A resolver at the rear of a servo motor tells the drive where the magnets stand. Its stator has to be turned to the right angle on the finished motor, and then stay there for good.

The stator's rim is 52.4 across. Behind the rim its body is 48 across and goes on for another 14. The rim's rear face is the datum; it stands 0.2 out of a boss 72 across, which has four M3 threads, 8 deep, on a 63 circle, on the diagonals.

This part must:

- hold the 190 g stator by its rim against vibration;
- let it turn freely while the screws are loose;
- go on after the resolver, whose 4 mm cable leaves the body sideways, 11 behind the datum, and already has its plug;
- be made 1,500 times a year.

Turning freely when loose and holding firmly when tight is what a plain ring on a rim does. It is laser-cut from 2 mm S235, tumbled and zinc-plated.

The 48.5 mm bore slips over the resolver's body with 0.25 mm all round and leaves a contact nearly 2 mm wide on the rim. Since the rim stands 0.2 mm above the boss, the screws press the ring on the resolver first. They sit outside the rim, so the ring then tips until its outer edge meets the boss, and the rim keeps nearly half of their force, which is ample for 190 g. The outside follows the boss at 72 mm, and four 3.4 mm holes take the M3 screws.

An 8 mm gap at the top makes the ring open. It passes over the 4 mm cable, so the plug can stay on. The cable leaves the body well behind the clamp, so the resolver can still be turned either way once the ring is on.

CAD program (CadQuery, mm):

```python
"""Resolver clamp."""

import math
import cadquery as cq

CLEAR = {3: 3.4, 4: 4.5, 5: 5.5, 6: 6.6}
REAR_BOSS_D = 72
RESOLVER_BACK_D = 48
CLAMP_T = 2
CLAMP_PCD = 63
CLAMP_SCREW = 3
CLAMP_GAP = 8  # it passes the resolver's cable


def polar(r, angle):
    return r * math.cos(math.radians(angle)), r * math.sin(math.radians(angle))


def circle_of(d, count, start=45):
    return [polar(d / 2, start + 360 * k / count) for k in range(count)]


CLAMP_SPOTS = circle_of(CLAMP_PCD, 4)
CLAMP_BORE = RESOLVER_BACK_D + 0.5

gap = cq.Workplane("XY").rect(CLAMP_GAP, REAR_BOSS_D).extrude(CLAMP_T).translate((0, REAR_BOSS_D / 2, 0))

result = (
    cq.Workplane("XY")
    .circle(REAR_BOSS_D / 2)
    .circle(CLAMP_BORE / 2)
    .extrude(CLAMP_T)
    .cut(gap)
    .faces(">Z")
    .workplane(origin=(0, 0, CLAMP_T))
    .pushPoints(CLAMP_SPOTS)
    .hole(CLEAR[CLAMP_SCREW])
)
```
